In a vacuum interrupter, one contact moves. Its stem carries the current out through a bellows. Sizes run from the contact's back, with the contacts open.

- The contact is Ø50, with a recess Ø14 × 3 mm for brazing.
- A 1 mm steel shield is brazed on at 21 mm and carries the bellows, which has a 30 mm bore and reaches to 67 mm.
- A plastic guide, bored to suit the stem, has a key 4.8 mm wide that stands 1.85 mm into its bore, at 68 to 81 mm. The key must keep the stem from twisting the bellows.
- A copper clamp grips the last 22 mm, from 96 to 118.
- An M10 push rod enters the end by 16 mm and presses with up to 2,100 N.
- The stem moves 10 mm to close, and 3 mm more as the contacts wear.
- 630 A continuous; 20 kA for 4 s.
- Vacuum furnace brazing; sealed for life.
- Quantity: 1,800 a year.

Oxygen-free copper is chosen because the stem is brazed in a vacuum furnace and then lives in vacuum, where ordinary copper could give off gas. It is turned from bar.

The main diameter is 24 mm, which leaves 3 mm all round inside the bellows. The smallest section that carries the full current lies just before the clamp, where the thread's drill hole and the keyway meet: 452 − 57 − 12 = 383 mm². At 630 A that is 1.6 A/mm².

Toward the contact the stem is Ø31. The step at 21 mm gives the bellows shield a seat about 3.5 mm wide to be brazed on. A spigot of Ø13.9 × 2.9 centres the contact and leaves room for braze metal.

The keyway is 5 mm wide and 2.5 mm deep. It starts ahead of the guide's key and runs out at the stem's end, so the key stays engaged through closing and wear, and the guide can be slid on from outside.

The M10 thread is 20 mm deep for the rod's 16. It is blind, so that solid copper keeps the air out.

The part in build123d (millimetres):

```python
"""Moving stem."""

from math import radians, tan
from build123d import *

PITCH = {3: 0.5, 4: 0.7, 5: 0.8, 6: 1, 8: 1.25, 10: 1.5, 12: 1.75, 20: 2.5}
TAP_DRILL = {3: 2.5, 4: 3.3, 5: 4.2, 6: 5, 8: 6.8, 10: 8.5, 12: 10.2}
DRILL_POINT = 140
BRAZE_PLAY = 0.1
ROW_Y = 150
GAP = 10
CLAMP_GAP = 1
FIXED_Y = -ROW_Y - CLAMP_GAP  # inner face of the support that holds the fixed contact's stem
STEM_D = 24
BOSS_H = 8
SPIGOT_D = 14
SPIGOT_H = 3
KEYWAY_DEPTH = 2.5
ENVELOPE_L = 64
CUP_H = 12
CUP_T = 1
SHIELD_T = 1
CONTACT_T = 8
CONTACT_Y = -76
BELLOWS_L = 45
HOOD_SEAT = 31
GUIDE_KEY = 5
STEM_END = 60
ENVELOPE_Y = FIXED_Y + BOSS_H + CUP_H
BOTTLE_END = ENVELOPE_Y + 2 * ENVELOPE_L + SHIELD_T + CUP_H
HOOD_Y = BOTTLE_END - CUP_T - BELLOWS_L - SHIELD_T
STEM_Y = CONTACT_Y + GAP + CONTACT_T
PUSH_THREAD = 20
O = (0, 0)


def outline(points, plane=Plane.XY):
    """A polygon through (x, y) or (x, y, corner radius)."""
    with BuildSketch(plane) as sketch:
        Polygon(*[p[:2] for p in points], align=None)
        for x, y, radius in (p for p in points if len(p) == 3):
            fillet(sketch.vertices().sort_by_distance((x, y, 0))[0], radius)
    return sketch.sketch


def half_section(points):
    """(radius, z) points of a round piece."""
    return outline(points, Plane.XZ)


def stepped(start, *steps, bore=0, edge=0.5, mouth=0):
    """Half section of a turned piece: each step is (diameter, z where it ends); both ends are chamfered by edge, the bore's by mouth."""
    points = []
    for d, end in steps:
        points += [(d / 2, points[-1][1] if points else start), (d / 2, end)]
    (r0, z0), (r1, z1), r = points[0], points[-1], bore / 2
    inside = [(r + mouth, z1), (r, z1 - mouth), (r, z0 + mouth), (r + mouth, z0)] if mouth else [(r, z1), (r, z0)]
    return half_section([(r0 - edge, z0), (r0, z0 + edge), *points[1:-1], (r1, z1 - edge), (r1 - edge, z1), *inside])


def drilled_depth(m, thread_depth):
    return thread_depth + 3 * PITCH[m]


def blind_thread(m, depth, z=0, way=-1):
    """Half section of a tapped hole, from its mouth at z to the drill's point."""
    core, deep = TAP_DRILL[m] / 2, drilled_depth(m, depth)
    points = [O, (m / 2, 0), (m / 2, depth), (core, depth), (core, deep), (0, deep + core / tan(radians(DRILL_POINT / 2)))]
    return half_section([(r, z + way * h) for r, h in points])


def stem_keyway():
    """The guide's key runs in it, so that nothing twists the bellows."""
    with BuildSketch(Plane.XZ.offset(-STEM_D / 2)) as sketch:
        SlotCenterPoint((0, (STEM_END + BOTTLE_END) / 2 - STEM_Y), (0, BOTTLE_END - STEM_Y - 3), GUIDE_KEY)
    return sketch.sketch


end = STEM_END - STEM_Y
with BuildPart() as stem:
    revolve(stepped(BRAZE_PLAY - SPIGOT_H, (SPIGOT_D - BRAZE_PLAY, 0), (HOOD_SEAT, HOOD_Y - STEM_Y), (STEM_D, end)))
    revolve(blind_thread(10, PUSH_THREAD, end), mode=Mode.SUBTRACT)
    extrude(stem_keyway(), KEYWAY_DEPTH, mode=Mode.SUBTRACT)

result = stem.part
```
